Front half of the gearbox of an electric push-pull actuator; it ties the drive together. Depths run forward from the cover's joint face, heights up from the screw's axis.

- Protection tube, height 0: M54x1; its O-ring needs a 55.8 bore at depth 42.2. It clamps a 45 mm brake pack on a floor at 33.5.
- Motor, height 60.8: face at 33.5, spigot 18, M4 screws 15 to each side. Its shell: M54x1 to the same floor, O-ring 51 x 3.5 against a shoulder at 46.
- Bushes, flanges at 25: 14 mm at height 0, 8 mm at 32.8.
- Cover: M4 screws at ±27, heights -21, 21 and 88; 4 mm dowels at ±27.5, height 56.
- Gears: 53.6 across at height 0, 44 at 32.8.

Thrust: 5,000 N either way. Air must pass from tube to gearbox. Outdoors, rain. Room: 75 wide, 150 high. 4,000 a year.

Two sockets, a gearbox and screw bosses in one piece at 4,000 a year call for a die casting in A380, machined where things fit and powder coated elsewhere.

The box is 66 x 131 with walls of about 3 mm. It tapers 1° outside and 1.5° inside, so that casting and core release. The bush seats and the motor's spigot bore all open toward the joint face and are bored in one set-up, which keeps the gear centres true. The sockets are threaded from the front.

The brake's floor is 3.5 mm thick: 5,000 N over π x 28 x 3.5 mm² is 16 MPa in shear; its bending is to be tested.

Each socket starts with a 20° lead-in. Its R1 edge opens to 58.7 mm, wider than the 58 mm shell ring, so no edge cuts a ring going in. A web fills the vee between the sockets, and a 4.5 mm hole beside the brake passes the air.

The part in build123d (millimetres):

```python
"""Housing. Z runs rearward from the box's front face, and names that end in _X are places along it.
The cover's joint face is at Z = 35, so a depth in the brief is 35 - Z. Y runs up from the screw's axis."""

from math import radians, tan
from build123d import *

EDGE = 0.5
FINE, RELIEF, UNDERCUT = 1, 2, 0.3  # fine threads: pitch, width of a relief, and its size over an inside thread
MODULE = 0.8
PINION_TEETH, WHEEL_TEETH, OUTPUT_TEETH = 17, 53, 65
LAY_H = MODULE * (PINION_TEETH + OUTPUT_TEETH) / 2
MOTOR_H = LAY_H + MODULE * (PINION_TEETH + WHEEL_TEETH) / 2
TIGHT = 0.02
WIDTH, HEIGHT, CORNER, AXIS_H = 66, 131, 14.5, 32
HOUSING_L = 35
SEAT_L, TUBE_SEAT_D, MOTOR_SEAT_D, SEAT_FACE_D = 10, 61, 63, 60
DRAFT, SEAT_WEB = 1, 18  # the sides taper, and a web fills the vee between the seats
SCREWS = [(y, z) for y in (-27, 27) for z in (-21, 21, 88)]
WALL = 3
FRONT_WALL = 5
CORE_DRAFT = 1.5
STOCK = 0.5
FLOOR_X, SEAT_THREAD, BLEND, CAST_FILLET = 1.5, 54, 2, 0.8
SCREW_D = 4
SCREW_HOLE = 4.5
SCREW_BOSS = 8
TAP_DRILL = 3.3
TAP_DEPTH = 12
DRILL_DEPTH = 15
DOWELS = [(-27.5, 56), (27.5, 56)]
DOWEL_D = 4
DOWEL_DEPTH = 6.5
BOSS_X = 10
JOURNAL_D = 12
TAIL_D = 8
LAY_JOURNAL_D = 6
BUSH_WALL = 1
BUSH_L = 6
MAIN_SEAT, TAIL_SEAT, LAY_SEAT = (d + 2 * BUSH_WALL for d in (JOURNAL_D, TAIL_D, LAY_JOURNAL_D))
AIR_HOLE_AT = (17, 17)
MOUTH, MOUTH_ANGLE, MOUTH_R = 2, 20, 1  # each seat's lead-in, ISO 3601-2: its rounded edge opens wider than the greased O-ring
THROAT_D, THROAT_L, THROAT_X = 55.8, 1.5, MOUTH - SEAT_L  # behind it, the tube's ring seals in a plain bore
MOUTH_D, THROAT_CHAMFER = THROAT_D + 2 * MOUTH * tan(radians(MOUTH_ANGLE)), (THROAT_D - SEAT_THREAD) / 2
MOTOR_SPIGOT = 18
MOTOR_SCREWS = [(-15, MOTOR_H), (15, MOTOR_H)]
UP = (Align.CENTER, Align.CENTER, Align.MIN)


def rod(d, z0, z1, mode=Mode.ADD):
    """A round step between two heights."""
    with Locations((0, 0, (z0 + z1) / 2)):
        Cylinder(d / 2, abs(z1 - z0), mode=mode)


def bore(d, z0, z1):
    rod(d, z0, z1, Mode.SUBTRACT)


def drafted(d, z0, z1, angle=3, mode=Mode.ADD):
    """A boss or core that is d across at z0 and narrows toward z1."""
    with Locations(Location((0, 0, z0), (0 if z1 > z0 else 180, 0, 0))):
        Cone(d / 2, d / 2 - abs(z1 - z0) * tan(radians(angle)), abs(z1 - z0), align=UP, mode=mode)


def cored(d, z0, z1, angle=3):
    drafted(d, z0, z1, angle, Mode.SUBTRACT)


def mouth(d, z, size, way):
    """A lead-in of 45 degrees on a bore that runs from z up (1) or down (-1)."""
    cored(d + 2 * size, z, z + way * (size + 0.1), 45)


def rim(part, d, *heights):
    """The circular edges of one diameter at the given heights."""
    circles = part.edges().filter_by(GeomType.CIRCLE)
    return [e for e in circles for z in heights if abs(2 * e.radius - d) + abs(e.arc_center.Z - z) < 1e-4]


def level(part, z):
    """All edges at one height."""
    return part.edges().filter_by_position(Axis.Z, z - 0.01, z + 0.01)


def case_outline(inset=0, boss=0):
    """The gearbox at its joint face; with an inset and a boss, the room inside."""
    with BuildSketch() as outline:
        with Locations((0, HEIGHT / 2 - AXIS_H)):
            RectangleRounded(WIDTH - 2 * inset, HEIGHT - 2 * inset, CORNER - inset)
        if boss:
            with Locations(*SCREWS, *DOWELS):
                Circle(boss / 2, mode=Mode.SUBTRACT)
            offset(amount=-BLEND)
            offset(amount=BLEND)  # blends the bosses into the wall
    return outline.sketch


def housing_casting():
    with BuildPart() as casting:
        joint = Plane.XY.offset(HOUSING_L + STOCK)
        extrude(joint * case_outline(), -HOUSING_L - STOCK, taper=DRAFT)
        extrude(joint * case_outline(WALL, SCREW_BOSS), FRONT_WALL - HOUSING_L - STOCK, taper=CORE_DRAFT, mode=Mode.SUBTRACT)
        for height, d in ((0, MAIN_SEAT), (LAY_H, LAY_SEAT)):
            with Locations((0, height)):
                drafted(d + 2 * WALL, FRONT_WALL, BOSS_X + STOCK)
        fillet(level(casting, FRONT_WALL), CAST_FILLET)
        for height, d in ((0, TUBE_SEAT_D), (MOTOR_H, MOTOR_SEAT_D)):
            with Locations((0, height, -SEAT_L - STOCK)):
                Cone(SEAT_FACE_D / 2, d / 2, SEAT_L + STOCK, align=UP)
        with Locations((0, 0), (0, MOTOR_H)):
            cored(SEAT_THREAD - FINE - STOCK, -SEAT_L - STOCK, FLOOR_X - STOCK)
        fillet(level(casting, FLOOR_X - STOCK), CAST_FILLET)
        fillet(rim(casting, TUBE_SEAT_D, 0) + rim(casting, MOTOR_SEAT_D, 0), CAST_FILLET)
        with BuildSketch(), Locations((0, MOTOR_H / 2)):
            RectangleRounded(SEAT_WEB, 2 * WALL, 1)
        extrude(amount=-SEAT_L - STOCK, taper=3)
        for height, d in ((0, MAIN_SEAT), (MOTOR_H, MOTOR_SPIGOT)):
            with Locations((0, height)):
                cored(d - STOCK, BOSS_X + STOCK, FLOOR_X - STOCK)
        with Locations((0, LAY_H)):
            cored(LAY_SEAT - STOCK, BOSS_X + STOCK, BOSS_X - BUSH_L)
        with Locations(*SCREWS, *DOWELS):
            cored(TAP_DRILL - 0.1, HOUSING_L + STOCK, HOUSING_L - DOWEL_DEPTH)
    return casting.part


with BuildPart() as housing:
    add(housing_casting())
    split(bisect_by=Plane.XY.offset(HOUSING_L), keep=Keep.BOTTOM)
    split(bisect_by=Plane.XY.offset(-SEAT_L))
    bore(THROAT_D, -SEAT_L, THROAT_X + THROAT_L)
    for height, d, throat in ((0, MAIN_SEAT, THROAT_L), (MOTOR_H, MOTOR_SPIGOT, 0)):
        with Locations((0, height)):
            bore(SEAT_THREAD, -SEAT_L, FLOOR_X)
            bore(SEAT_THREAD + UNDERCUT, FLOOR_X - RELIEF, FLOOR_X)
            cored(MOUTH_D, -SEAT_L, THROAT_X, MOUTH_ANGLE)
            mouth(SEAT_THREAD, THROAT_X + throat, THROAT_CHAMFER, 1)
            bore(d, FLOOR_X, BOSS_X)
    into_throat = min(rim(housing, THROAT_D, THROAT_X), key=lambda edge: edge.arc_center.Y)
    fillet([*rim(housing, MOUTH_D, -SEAT_L), into_throat], MOUTH_R)
    for height, d in ((0, MAIN_SEAT), (LAY_H, LAY_SEAT)):
        with Locations((0, height)):
            bore(d + 2 * WALL, BOSS_X, BOSS_X + STOCK)
            bore(d, BOSS_X - BUSH_L, BOSS_X)
            mouth(d, BOSS_X, EDGE, -1)
    with Locations(*MOTOR_SCREWS, AIR_HOLE_AT):
        bore(SCREW_HOLE, FLOOR_X, FRONT_WALL)
    with Locations(*SCREWS):
        bore(SCREW_D, HOUSING_L - TAP_DEPTH, HOUSING_L)
        bore(TAP_DRILL, HOUSING_L - DRILL_DEPTH, HOUSING_L)
    with Locations(*DOWELS):
        bore(DOWEL_D - TIGHT, HOUSING_L - DOWEL_DEPTH, HOUSING_L)

result = housing.part
```
